Seven equal blades are to hold a fan motor's housing in the middle of an air duct and take the swirl out of the air. That makes 140 a year.

Measure downstream from the housing's upstream end:
- housing: aluminium tube, 250 mm outside, 245 mm long;
- duct: aluminium sheet, 800 mm inside;
- the fan's trailing edges pass about 50 mm upstream of zero;
- oil fittings in the duct wall begin at 360 mm.

Loads: the motor's torque, 100 Nm in steady running and up to 150 Nm at its peak, about 0.9 kN of thrust along the duct, and the weight of motor and rotor. The air carries water drops and smoke. It should lose little pressure here.

A flat plate lying along the duct stops the swirl, but only straight air would meet no more than its thickness. In steady running the swirl carries 100 / 0.26 = 385 N sideways against 900 N along the duct, so the air would meet such a plate at about 23 degrees, break away from it and lose up to (385 / 900)² = 0.18 of its forward dynamic pressure. That is not little. So the vane's leading 80 mm are rolled to an even curve of 25 degrees, with the front edge pointing into the swirl, which turns anticlockwise seen from upstream. On average the air then meets the front edge within 25 - 23 = 2 degrees and can follow the curve. This sets the front edge 17 mm to one side, so the inner and outer edges are cut to follow housing and duct. The vane is laser-cut flat and then rolled, from 4 mm 5052 sheet, which resists wet smoke and welds to the aluminium housing and duct.

Each vane takes 150 / 7 = 21 Nm. Even if all of that bent a flat root, 225 mm long and 4 mm thick, the stress would be 36 MPa, which the softened metal beside a weld can bear; the curve makes the root stiffer. Along the duct the vane is still hundreds of times stiffer, so thrust matters little.

The root ends 10 mm inside both ends of the housing, which leaves room for the weld to run round. Toward the duct the leading edge falls back by 30 mm, farther from the blade tips, where the fan's wake is fastest. The trailing edge runs 50 mm further downstream and ends at 285 mm, clear of the oil fittings. The outer edge has 0.1 mm of play in the bore.

The model, in FreeCAD:

```python
"""Vane. x runs downstream on the duct's axis, from 185 mm downstream of the housing's upstream end; z points out to the duct."""

import math
import FreeCAD as App
import Part
from FreeCAD import Vector

DUCT_R = 400
POD_D = 250
VANE_T = 4
VANE_X = (-175, 50)
CURVE, TURN = 80, 25  # length of the rolled leading part, and its degrees into the swirl, which runs toward +y


def polar(r, degrees, about=Vector(0, 0, 0)):
    return about + Vector(r * math.cos(math.radians(degrees)), r * math.sin(math.radians(degrees)), 0)


rear, front = VANE_X
rise, bend = DUCT_R - 0.1 - POD_D / 2, CURVE / math.radians(TURN)
centre = Vector((bend + VANE_T / 2) * math.sin(math.radians(TURN)), -bend, -20)
inside, outside = [[polar(bend + side * VANE_T / 2, 90 + way, centre) for way in (0, TURN / 2, TURN)] for side in (-1, 1)]

# The sheet's section, square to the leading edge; it starts inside the housing and is trimmed below
flat = Part.makePolygon([outside[0], Vector(300, VANE_T / 2, -20), Vector(300, -VANE_T / 2, -20), inside[0]])
section = Part.Wire([
    Part.Arc(*inside).toShape(),
    Part.LineSegment(inside[2], outside[2]).toShape(),
    Part.Arc(*reversed(outside)).toShape(),
    *flat.Edges,
])
part = Part.Face(section).extrude(Vector(0, 0, DUCT_R))
part.Placement = App.Placement(
    Vector(rear, 0, POD_D / 2), App.Rotation(Vector(0, 1, 0), math.degrees(math.atan2(30, rise)))
)

# trailing edge
behind = Part.makeBox(DUCT_R, 2 * DUCT_R, 2 * DUCT_R, Vector(0, -DUCT_R, -DUCT_R))
behind.Placement = App.Placement(
    Vector(front, 0, POD_D / 2), App.Rotation(Vector(0, 1, 0), math.degrees(math.atan2(50, rise)))
)
part = part.cut(behind)

end, upstream = Vector(DUCT_R, 0, 0), Vector(-1, 0, 0)
part = part.cut(Part.makeCylinder(POD_D / 2, 2 * DUCT_R, end, upstream))  # housing
part = part.common(Part.makeCylinder(DUCT_R - 0.1, 2 * DUCT_R, end, upstream))  # duct, with play

result = part.removeSplitter()
Part.show(result)
```
